An open toothed belt drives a carriage, and both its ends meet in one clamp. This is the half that faces the belt's teeth. The motor's peak pull is 126 N, on top of the 35 N to which each run is tensioned.

Datum: middle of the clamp's length, on the plane midway between the belt's two runs; heights from the bed's underside.

- Belt: 15 wide, 3 mm pitch, teeth 1.15 deep facing the mid-plane. The land between teeth lies 9.17 from the mid-plane; the belt fills heights 14.5 to 29.5.
- Anchor behind the belt: a step at 9.17 reaches up to height 14.2 and is the clamp's seat. M3 threads at ±9 along the belt, height 11.
- A 1 mm sensor flag, centred on the mid-plane, goes under the same screws.
- Room: ±19 along the belt; heights from 7, over a cable bush, to 32, under the carriage.

800 a year, dry and indoors.

The clamp must hold two belt ends by their teeth, not by friction alone. I mill it from 6061, 35 mm long, with eleven grooves at the belt's 3 mm pitch. If the ends meet in the middle, each has five full teeth. The tighter end pulls with at most 126 + 35 = 161 N, and 161 / 5 = 32 N on a tooth is modest over 15 mm of width.

The grooves are 2 mm wide and 1.25 mm deep, 0.1 deeper than the teeth. The belt therefore rests on its lands, and its teeth don't bottom. They run the full height, so a cutter passes straight through.

The block is 8.7 mm thick. It fills the space from the belt's land to the flag, whose face lies 0.5 mm from the mid-plane. Two 3.2 mm holes pass below the belt's edge, so nothing pierces the belt. The height runs from 7.5 to 31 mm, clear of bush and carriage.

CAD program (build123d, mm):

```python
"""Belt clamp."""

import math
from build123d import *

SEAT_Z = 16
BLOCK_H = 16
CARRIAGE_Z = SEAT_Z + BLOCK_H
BELT_PITCH, BELT_W, PULLEY_TEETH = 3, 15, 20  # HTD 3M
PITCH_R = BELT_PITCH * PULLEY_TEETH / (2 * math.pi)
BELT_LAND = PITCH_R - 0.38
BELT_TOOTH = 1.15
PULLEY_Z = 5
HUB_L = 7.5
FLANGE_T = 1.2
FACE_W = 16.6
BELT_Z = PULLEY_Z + HUB_L + FLANGE_T + FACE_W / 2
TOOTH_GROOVE = (2, BELT_TOOTH + 0.1)
ANCHOR_L = 35
ANCHOR_LOW = 7.5
CLAMP_HOLES, FLAG_T = [(-9, 11), (9, 11)], 1
UP = (0, 0, 1)
RIGHT = (1, 0, 0)
BACK = (0, 1, 0)
HANGING = (Align.CENTER, Align.CENTER, Align.MAX)
CUT = Mode.SUBTRACT


def at(point, way=UP, x=None):
    """A place at the point, with its z along way."""
    return Location(Plane(origin=point, z_dir=way, x_dir=x or (BACK if way[0] else RIGHT)))


def on_y(points, y):
    return [(x, y, z) for x, z in points]


def slab(x0, x1, y0, y1, z0, z1, mode=Mode.ADD):
    with Locations(((x0 + x1) / 2, (y0 + y1) / 2, (z0 + z1) / 2)):
        Box(abs(x1 - x0), abs(y1 - y0), abs(z1 - z0), mode=mode)


def drill(points, way, d, depth):
    """Holes in the face that looks along way. A hole of a thread's major diameter is tapped through."""
    with Locations(*[at(p, way) for p in points]):
        Cylinder(d / 2, depth, align=HANGING, mode=CUT)


CLAMP_TEETH = range(-5, 6)

with BuildPart() as clamp:
    slab(-ANCHOR_L / 2, ANCHOR_L / 2, FLAG_T / 2, BELT_LAND, ANCHOR_LOW, CARRIAGE_Z - 1)
    with Locations(*[(k * BELT_PITCH, BELT_LAND, BELT_Z) for k in CLAMP_TEETH]):
        Box(TOOTH_GROOVE[0], 2 * TOOTH_GROOVE[1], 2 * BELT_W, mode=CUT)
    drill(on_y(CLAMP_HOLES, BELT_LAND), BACK, 3.2, BELT_LAND)

result = clamp.part
```
